This gear sits on a servo motor and drives a robot's forearm roll. Datum: the motor's flange face, z toward the gears.

The motor shaft is 22 across, from a collar at z 6 to its end at z 55, with a 6 mm key standing 2.5 proud and an M8 thread 22 deep in its end.

The mating gear has module 3, 72 teeth and a 20° pressure angle. Its axis is 159 away and its teeth run from z 110 to 135. Beyond it, the housing has a sliding seat for a 45×58×7 ball bearing, which sits from z 148 to 155. The bearing is pressed on the pinion first and goes in with it. The pinion goes in with the motor through a 110 bore. On the way it slides through the teeth of a second gear, which has the same teeth and axis as the first but turns separately, at z 80 to 105.

It turns at up to 3,000 rpm both ways, with 9.5 N m rated and 25 N m at peak, in an oil bath. One per robot, 20 robots a year.

The centre distance fixes the teeth: 2 × 159 / 3 − 72 = 34. That makes 108 mm over the tips, which passes the 110 mm bore. The teeth are 27 mm wide, 1 mm more than the gear's on each side.

The difficulty is reach. The middle of the teeth lies 67 mm beyond the shaft's end. At peak the tooth force is 25 / 0.051 = 490 N, which would bend the motor shaft. So the pinion has a nose with a 45 mm ground seat. The bearing is pressed on it and slides into the housing with the pinion.

A 42 mm hub reaches back to the shaft's collar. An end screw with a washer, inside a 30 mm recess, draws it tight. The keyway leaves 7 mm of wall.

16MnCr5 is turned, broached and hobbed, then case-hardened for the tooth flanks. Bore and bearing seat are ground afterwards.

CAD program (build123d, mm):

```python
"""J4 pinion. z is 0 at the motor's flange face and runs back into the motor, against the brief's z: the pinion lies at negative z."""

import math
from typing import NamedTuple
from build123d import *

PITCH = {3: 0.5, 4: 0.7, 5: 0.8, 6: 1, 8: 1.25, 10: 1.5, 12: 1.75, 16: 2, 20: 2.5, 24: 3}
TIGHT = 0.01  # a ground seat over its size
LEAD = 0.5  # lead-in chamfer
KEY_W = 5
KEY_OUT = 2.3
FLIP = Rot(180, 0, 0)


def polar(d, count, start=0):
    """Places on a circle of diameter d."""
    return [Rot(0, 0, start + k * 360 / count) * Pos(d / 2, 0, 0) for k in range(count)]


class Bolts(NamedTuple):
    """A screwed joint. Each place lies in the joint face, with z toward the head."""
    places: list
    m: int
    grip: float
    length: int

    def at(self, *frames):
        return self._replace(places=[f * p for f in frames for p in self.places])

    @property
    def depth(self):
        return self.length - self.grip + 1.5 * PITCH[self.m]

    @property
    def heads(self):
        return [p * Pos(0, 0, self.grip) for p in self.places]


class Motor(NamedTuple):
    """An AC servo motor with a standard square flange; z runs back from the flange face."""
    name: str
    kg: tuple  # stator, rotor, brake, encoder
    square: int
    spigot: float
    length: int
    cap: tuple  # encoder cap: across, long
    shaft: tuple  # across, long
    key: tuple  # DIN 6885: wide, proud of the shaft, deep in the hub
    end: tuple  # the thread in the shaft's end, and its depth
    plug: tuple  # the power plug: thread, pitch, length
    bolts: Bolts

    @property
    def tip(self):
        return Pos(0, 0, -self.shaft[1]) * FLIP


SMALL = Motor("AC servo motor 130 with shaft seal, 400 V 2 kW 9.5 N m, 2000 rpm rated and 3000 top, brake 24 V 20 N m, absolute encoder", (5.5, 2.2, 1, 0.4), 130, 110, 215, (90, 55),
              (22, 55), (6, 2.5, 2.8), (8, 22), (23, 1, 46), Bolts(polar(145, 4, 45), 8, 13, 30))
SHAFT_COLLAR = 6
ELBOW_END = 245
SPUR_MODULE = 3
PINION_TEETH = 34
SPUR_WIDE = 25
J4_PLANE, J5_PLANE = 150, 180
PINION_NOSE = 130
PLATE_T = 40
B6809 = (45, 58, 7)


def block(place, w, h, z0, z1, r=0, mode=Mode.ADD, taper=0):
    """A rounded rectangle, extruded from z0 to z1 of the place."""
    with BuildSketch(Plane(place * Pos(0, 0, z0))) as outline:
        RectangleRounded(w, h, r) if r else Rectangle(w, h)
    extrude(outline.sketch, z1 - z0, taper=taper, mode=mode)


def keyway(d, z0, z1, w=KEY_W, out=KEY_OUT):
    """A hub's keyway, toward +x."""
    block(Pos((d / 2 + out) / 2, 0), d / 2 + out, w, z0, z1, mode=Mode.SUBTRACT)


def broken(points, c=LEAD):
    """A turned outline of (r, z), anticlockwise, with its outside corners chamfered."""
    out = []
    for a, b, d in zip(points[-1:] + points, points, points[1:] + points[:1]):
        back, on = Vector(a) - Vector(b), Vector(d) - Vector(b)
        if c and b[0] > 0 and on.cross(back).Z > 0.9 * back.length * on.length and min(back.length, on.length) > 2 * c:
            out += [(round(b[0] + v.X * c / v.length, 4), round(b[1] + v.Y * c / v.length, 4)) for v in (back, on)]
        else:
            out.append(b)
    return out


def profile(points, c=0):
    """The face to revolve about z."""
    return Face(Wire.make_polygon([(r, 0, z) for r, z in broken(points, c)]))


def tooth_half(r, module, teeth, play):
    """Half the angle of an involute tooth at radius r."""
    pressure = math.radians(20)
    here = math.acos(min(module * teeth / 2 * math.cos(pressure) / r, 1))
    return (math.pi * module / 2 - play) / (module * teeth) + math.tan(pressure) - pressure - math.tan(here) + here


def toothed(flank, teeth, z=0):
    """A wheel's outline from one flank of (radius, half angle), root first; a tooth lies on +x."""
    edges = []
    for k in range(teeth):
        rise, fall, following = ([Vector(r * math.cos(t := 2 * math.pi * (k + n) / teeth + side * a), r * math.sin(t), z) for r, a in flank] for n, side in ((0, -1), (0, 1), (1, -1)))
        edges += [Edge.make_spline(rise), Edge.make_line(rise[-1], fall[-1]), Edge.make_spline(fall[::-1]), Edge.make_line(fall[0], following[0])]
    return Face(Wire(edges))


BACKLASH = 0.15


def spur(module, teeth, z):
    radii = [module * (teeth / 2 + h) for h in (-1.25, -0.8, -0.35, 0.1, 0.55, 1)]
    return toothed([(r, tooth_half(r, module, teeth, BACKLASH)) for r in radii], teeth, z)


def stepped(outside, inside):
    """A turned outline from steps of (diameter, from, to); no inside steps: solid."""
    points = [(d / 2, z) for d, *ends in outside for z in ends]
    return points + ([(d / 2, z) for d, *ends in inside[::-1] for z in ends[::-1]] or [(0, outside[-1][2]), (0, outside[0][1])])


def spin(steps, c=LEAD):
    revolve(profile(stepped(*steps), c), Axis.Z)


def cut_teeth(module, teeth, z0, z1):
    ring = Face(Wire.make_circle(module * (teeth + 4) / 2, Plane.XY.offset(z0)), [spur(module, teeth, z0).outer_wire()])
    extrude(ring, z1 - z0, dir=(0, 0, 1), mode=Mode.SUBTRACT)


def tips(module, teeth):
    return module * (teeth + 2)


PINION_WASHER_T = 4


class Pinion(NamedTuple):
    """A pinion in its motor's frame. An end screw draws its hub against the shaft's collar; its nose, if it has one, runs in a bearing."""
    motor: Motor
    module: int
    teeth: int
    span: tuple
    hub: int
    floor: int  # from the shaft's end to the washer
    screw: int
    nose: int = 0

    @property
    def steps(self):
        d, long = self.motor.shaft
        nose = [(B6809[0] + TIGHT, self.nose, self.nose + B6809[2]), (B6809[0] + 4, self.nose + B6809[2], self.span[0])] if self.nose else []
        return ([*nose, (tips(self.module, self.teeth), *self.span), (self.hub, self.span[1], -SHAFT_COLLAR)],
                [(d + 8, self.nose or self.span[0], -long - self.floor), (d + 0.02, -long - self.floor, -SHAFT_COLLAR)])

    @property
    def bolts(self):
        return Bolts([self.motor.tip], self.motor.end[0], self.floor + PINION_WASHER_T, self.screw)


MOTOR_FACE = ELBOW_END + PLATE_T
J4_PINION, J5_PINION = (Pinion(SMALL, SPUR_MODULE, PINION_TEETH, (y - 1 - MOTOR_FACE, y + SPUR_WIDE + 1 - MOTOR_FACE), 42, 22, 45, PINION_NOSE - MOTOR_FACE) for y in (J4_PLANE, J5_PLANE))
sizes = J4_PINION

with BuildPart() as wheel:
    spin(sizes.steps)
    cut_teeth(sizes.module, sizes.teeth, *sizes.span)
    wide, _, deep = sizes.motor.key
    keyway(sizes.motor.shaft[0], *sizes.steps[1][-1][1:], wide, deep)

result = wheel.part
```
